Pairs of these ears hold the ends of a hydraulic cylinder that pushes a truck's mast in and out with up to 34.4 kN, so each ear takes 17.2 kN along the truck. The cylinder's 25 mm pin lies 55 mm above the steel plate on which the ears stand; its eye is 30 mm wide and needs 1 mm of play between them. A small keeper that stops the pin from turning is welded to an ear's outer face and reaches 23.4 mm from the pin's axis. A year's trucks take 800 ears.

Each ear is a cantilever 55 mm high, so its foot decides the size. With 20 mm of S355 and a width of 54 mm, the bending there is 17,200 x 55 / 9,720 = 97 MPa, which leaves room for the weld.

At the pin the same thickness gives a bearing pressure of 34 MPa. The top is a half circle of 27 mm radius round the hole, so the keeper lies wholly on the ear, and the section beside the hole carries about 30 MPa.

The outline is one laser cut, including the hole. I make that 25.3 mm, because two ears welded on separately never line up perfectly and the pin must still go through both. All four ears in a truck are alike and have no right or left hand, which suits welding in pairs on a spacer.

CAD program (FreeCAD, mm):

```python
"""Cylinder lug."""

import FreeCAD as App
import Part
from FreeCAD import Vector

REACH_CYLINDER = dict(bore=50, rod=30, tube=60, closed=775, pin=25, eye=30, neck=29, base=22, piston=40, gland=78)
LUG_T = 20
LUG_H = 55
LUG_R = 27
half = LUG_R
height = LUG_H
thickness = LUG_T
pin = REACH_CYLINDER["pin"]

x = -thickness / 2
bottom_left = Vector(x, -half, 0)
bottom_right = Vector(x, half, 0)
top_right = Vector(x, half, height)
top_left = Vector(x, -half, height)

outline = Part.Wire([
    Part.LineSegment(bottom_left, bottom_right).toShape(),
    Part.LineSegment(bottom_right, top_right).toShape(),
    Part.Arc(top_right, Vector(x, 0, height + half), top_left).toShape(),
    Part.LineSegment(top_left, bottom_left).toShape(),
])
lug = Part.Face(outline).extrude(Vector(thickness, 0, 0))
hole = Part.makeCylinder(pin / 2 + 0.15, thickness + 2, Vector(x - 1, 0, height), Vector(1, 0, 0))

result = lug.cut(hole)
Part.show(result)
```
